A water-jet rotor under a hull cleaning robot hangs on a hollow 20 mm spindle, and this part houses the spindle's bearings. Heights count from its mounting face, which stands on a bracket with a 40 mm hole and four 6.6 mm holes on an 82 mm circle; the cover under the bracket has the same holes, and the two are 7 mm thick together.

From below come two lip seals 20 x 30 x 7 (-7 to +7), a thrust bearing 20 x 35 x 10 (+10 to +20), the spindle's 26 mm collar (to +26) and two ball bearings 20 x 42 x 12 (to +50). A cap 66 mm across closes the top at +56; its 42 mm spigot enters 6 mm, and it has six 6.6 mm holes on 54 mm. Water at 20 MPa pushes the spindle down with up to 2.7 kN, over the 13 mm face of the seal at its top, and the jets lift with 240 N. Grease must get in between the bearings, and a pin must reach a 4 mm locking hole in the collar at +23. It works in seawater to 50 m. We need 20 a year.

One turned piece of 316 holds everything, because the bearings and the cap must share an axis; their seats are bored in one chucking.

The ball bearings sit in a bore 0.01 mm under their size. The thrust bearing has 0.1 mm of room all round, so that it carries only axial load and doesn't fight them. Its shoulder, from 22 to 35 mm, takes 2.7 kN at about 4.6 MPa.

The outside is 66 mm, like the cap. With the 42 mm seat inside, that leaves 3 mm of metal on each side of the M6 threads on 54 mm. The foot is 96 mm across and 10 mm thick, threaded through for four M6 screws from below. Under it a 39.5 mm pilot drops through the holes of bracket and cover. The lower seal sits in the pilot, the upper one in the foot.

A tapped M8 x 1 port at +22 opens beside the collar. Grease goes in there, and with its plug out the locking pin fits through the same hole.

CAD program (build123d, mm):

```python
"""Swivel body. Here z counts from the ship's hull, so the mounting face is at z = 104."""

import math
from collections import namedtuple
from build123d import *

Y = Vector(0, 1, 0)
Z = Vector(0, 0, 1)
LEAD = 0.5                      # lead-in chamfer
TIGHT = 0.01
PITCH = {3: 0.5, 4: 0.7, 5: 0.8, 6: 1, 8: 1.25}
TAPER_PLUG = (8, 1, 8)                          # DIN 906 M8 x 1
SPINDLE_D = 20
COVER_HOLE = 40
SWIVEL_Z, SWIVEL_D, SWIVEL_FOOT_D, SWIVEL_FOOT, SWIVEL_PCD, SWIVEL_TOP = 104, 66, 96, 10, 82, 160
THRUST_BEARING, SWIVEL_BEARING, SWIVEL_SEAL = (20, 35, 10), (20, 42, 12), (20, 30, 7)      # 51104, 6004
THRUST_Z = 114
RADIAL_Z = 130
LOWER_SEAL_Z = 97
GREASE_Z = 126
INLET_PCD = 54


def polar(r, angle, z=0):
    return Vector(r * math.cos(math.radians(angle)), r * math.sin(math.radians(angle)), z)


def around(count, start=0):
    return [start + 360 * k / count for k in range(count)]


def facing(at, way, x=None):
    """A place whose z points along way."""
    return Location(Plane(origin=at, z_dir=way, x_dir=x))


def outline(corners, plane=Plane.XY):
    """A closed outline. A third number rounds that corner, or chamfers it if negative."""
    with BuildSketch() as sketch:
        with BuildLine():
            Polyline([c[:2] for c in corners], close=True)
        make_face()
        for u, v, size in (c for c in corners if len(c) == 3):
            corner = sketch.vertices().sort_by_distance((u, v, 0))[0]
            fillet(corner, size) if size > 0 else chamfer(corner, -size)
    return plane * sketch.sketch


def half(corners):
    """The half section (r, z) of a round piece."""
    return outline(corners, Plane.XZ)


def point_of(d):
    """The height of a 118 degree drill point."""
    return d / 2 / math.tan(math.radians(59))


Bore = namedtuple("Bore", "at along d depth end sink thread pitch length ream", defaults=("through", 0, 0, 0, 0, False))


def tapped(at, along, m, length, through=0, pitch=None):
    """A thread of that length; through: the wall that the tap drill passes."""
    pitch = pitch or PITCH[m]
    return Bore(Vector(at), Vector(along), round((m - pitch) * 20) / 20, through or length + 2.5 * pitch, "through" if through else "point", 0, m, pitch, length)


def drill(holes):
    """Cuts these holes in the piece that is being built."""
    for h in holes:
        r, end = h.d / 2, h.depth + LEAD * (h.end == "through")
        if h.sink:
            side = [(h.sink / 2 + LEAD, -LEAD), (r, h.sink / 2 - r), (r, end)]
        elif h.thread and h.length < h.depth:
            side = [(h.thread / 2, -LEAD), (h.thread / 2, h.length), (r, h.length), (r, end)]
        else:
            side = [((h.thread or h.d) / 2, -LEAD), ((h.thread or h.d) / 2, end)]
        corners = [(0, -LEAD), *side, (0, end + point_of(h.d) * (h.end == "point"))]
        cutter = Solid.revolve(Face(Wire.make_polygon([(u, 0, v) for u, v in corners])), 360, Axis.Z)
        add(facing(h.at, h.along) * cutter, mode=Mode.SUBTRACT)


def swivel_body_holes():
    """The screw holes, and the port by which the bearings are packed with grease."""
    m, pitch, length = TAPER_PLUG
    port = tapped((0, -SWIVEL_D / 2, GREASE_Z), Y, m, length + 2, (SWIVEL_D - THRUST_BEARING[1]) / 2, pitch)
    return [tapped(polar(SWIVEL_PCD / 2, a, SWIVEL_Z), Z, 6, SWIVEL_FOOT, SWIVEL_FOOT) for a in around(4, 45)] + [tapped(polar(INLET_PCD / 2, a, SWIVEL_TOP), -Z, 6, 15) for a in around(6)] + [port]


seat, thrust, seal, foot = (SWIVEL_BEARING[1] - TIGHT) / 2, THRUST_BEARING[1] / 2 + 0.1, SWIVEL_SEAL[1] / 2, SWIVEL_Z + SWIVEL_FOOT
pilot, shoulder = COVER_HOLE / 2 - 0.25, LOWER_SEAL_Z + 2 * SWIVEL_SEAL[2]
with BuildPart() as piece:
    revolve(half([(seal, LOWER_SEAL_Z, -LEAD), (pilot, LOWER_SEAL_Z, -LEAD), (pilot, SWIVEL_Z), (SWIVEL_FOOT_D / 2, SWIVEL_Z, -LEAD), (SWIVEL_FOOT_D / 2, foot, -1), (SWIVEL_D / 2, foot, 1),
                  (SWIVEL_D / 2, SWIVEL_TOP, -LEAD), (seat, SWIVEL_TOP, -0.8), (seat, RADIAL_Z), (thrust, RADIAL_Z, -LEAD), (thrust, THRUST_Z), (SPINDLE_D / 2 + 1, THRUST_Z),
                  (SPINDLE_D / 2 + 1, shoulder), (seal, shoulder)]), Axis.Z)
    drill(swivel_body_holes())

result = piece.part
```
